- Function: carry a robot arm's first joint on a steel mounting plate, and let its cable in.
- Datum: the plate's top face and the joint's upright axis.
- Plate, 250 mm across: four M12 threads at 45° on a 224 mm circle; two 8 mm pins at ±90° on the same circle, the one at -90° with a diamond head. Inside, four screw heads, 18 across, stand 2 mm proud on a 110 mm square.
- Joint: a 160 mm spigot, 20 long, whose mouth lies at height 90. Its end face is a ring from 81 to 160 mm with six M8 threads on 138, the first at 30°. A notch at 0°, height 80, takes a 6 mm dowel.
- Above height 93 the joint turns, 200 mm across.
- Cable socket: M25 x 1.5 at 0°, height 44, with a flat hexagon flange, 30 across flats, outside the wall. The cable goes up the middle.
- Load: 1100 N m of tipping, and 1100 N m about the axis.
- Indoors, in view. 200 a year.

Everything here is round about one axis, so I turn it from thick 6061 tube, then drill and ream. At 200 a year a casting would still need the same turning.

The bore is 176 mm: the plate's screw heads reach a radius of 86.8 and just fit inside. The outside is 196, which leaves the M12 heads on their flange 3 mm clear at the foot. The 10 mm wall between takes the cable socket's thread. On the bare round wall the corners of the socket's flat flange would stand 1.5 mm off, so it has a spot face there, 36 mm across and 1.7 deep, which still leaves over five turns. Tipping makes only about 4 MPa in the wall.

Round the 160 mm socket the wall is 18 thick, too much for short radial screws. So the spigot sits on a 10 mm ledge, and six M8 screws from below draw it down. At 25 N m each clamps with about 16 kN; tipping asks 4 × 1100 / (6 × 0.138) = 5.3 kN. Friction alone holds about 980 N m of turning, so at peak the dowel shares the load. Socket and ledge stay free of coating. The ledge's 120 mm bore passes the cable.

CAD program (CadQuery, mm):

```python
"""Arm base."""

import cadquery as cq

MOUNT_D = 250
BASE_D, BASE_H, BASE_FLANGE_T, BASE_BORE, BASE_PCD = 196, 90, 20, 176, 224
LEDGE_BORE, LEDGE_T, LEDGE_PCD, LEDGE_SCREWS = 120, 10, 138, 6  # M8 screws from below draw the joint's spigot down on to this ledge
INLET_M = 25
INLET_AT = 44
INLET_SEAT = (36, 1.7)  # spot face for the cable socket's flat flange: its diameter, and its depth from the wall's crown
SOCKET_D, SOCKET_DEPTH, PIN_D = 160, 20, 6  # the bore that takes the joint's spigot, its depth, and the dowel that clocks the joint
CLEAR = {8: 9, 12: 13.5}


def radial(d, z, depth, over=0.0):
    """A cutter at +x, from the outside of the wall towards the axis."""
    return cq.Workplane("YZ", origin=(BASE_D / 2 + over, 0, z)).circle(d / 2).extrude(-(depth + over))


def make_arm_base():
    top, ledge = BASE_H, BASE_H - SOCKET_DEPTH
    mount, wall, bore, socket, lip = MOUNT_D / 2, BASE_D / 2, BASE_BORE / 2, SOCKET_D / 2, LEDGE_BORE / 2

    # Half section (radius, z) of the turned piece
    profile = [
        (bore, 1), (bore + 1, 0),
        (mount - 1, 0), (mount, 1),
        (mount, BASE_FLANGE_T - 1), (mount - 1, BASE_FLANGE_T),
        (wall + 2, BASE_FLANGE_T), (wall, BASE_FLANGE_T + 2),
        (wall, top - 1), (wall - 1, top),
        (socket + 0.8, top), (socket, top - 0.8),
        (socket, ledge),
        (lip + 0.5, ledge), (lip, ledge - 0.5),
        (lip, ledge - LEDGE_T), (socket, ledge - LEDGE_T),
        (bore, ledge - 14),
    ]
    base = cq.Workplane("XZ").polyline(profile).close().revolve(360, (0, 0, 0), (0, 1, 0))

    # Screws and dowels of the flange
    flange_screws = cq.Workplane("XY").polarArray(BASE_PCD / 2, 45, 360, 4).circle(CLEAR[12] / 2).extrude(BASE_FLANGE_T)
    flange_dowels = cq.Workplane("XY").polarArray(BASE_PCD / 2, 90, 360, 2).circle(8.02 / 2).extrude(BASE_FLANGE_T)

    # The first is at 30 degrees, so that all are clear of the spigot's notch at 0.
    ledge_screws = (
        cq.Workplane("XY", origin=(0, 0, ledge))
        .polarArray(LEDGE_PCD / 2, 180 / LEDGE_SCREWS, 360, LEDGE_SCREWS)
        .circle(CLEAR[8] / 2)
        .extrude(-LEDGE_T)
    )
    base = base.cut(flange_screws).cut(flange_dowels).cut(ledge_screws)

    # At +x the dowel, which is pressed into this wall
    base = base.cut(radial(PIN_D - 0.02, top - SOCKET_DEPTH / 2, wall - socket + 0.5))

    # Cable inlet. Threads are plain, at their major diameter.
    base = base.cut(radial(INLET_M, INLET_AT, wall - bore + 1.5))
    seat_d, seat_depth = INLET_SEAT
    return base.cut(radial(seat_d, INLET_AT, seat_depth, over=1))


result = make_arm_base()
```
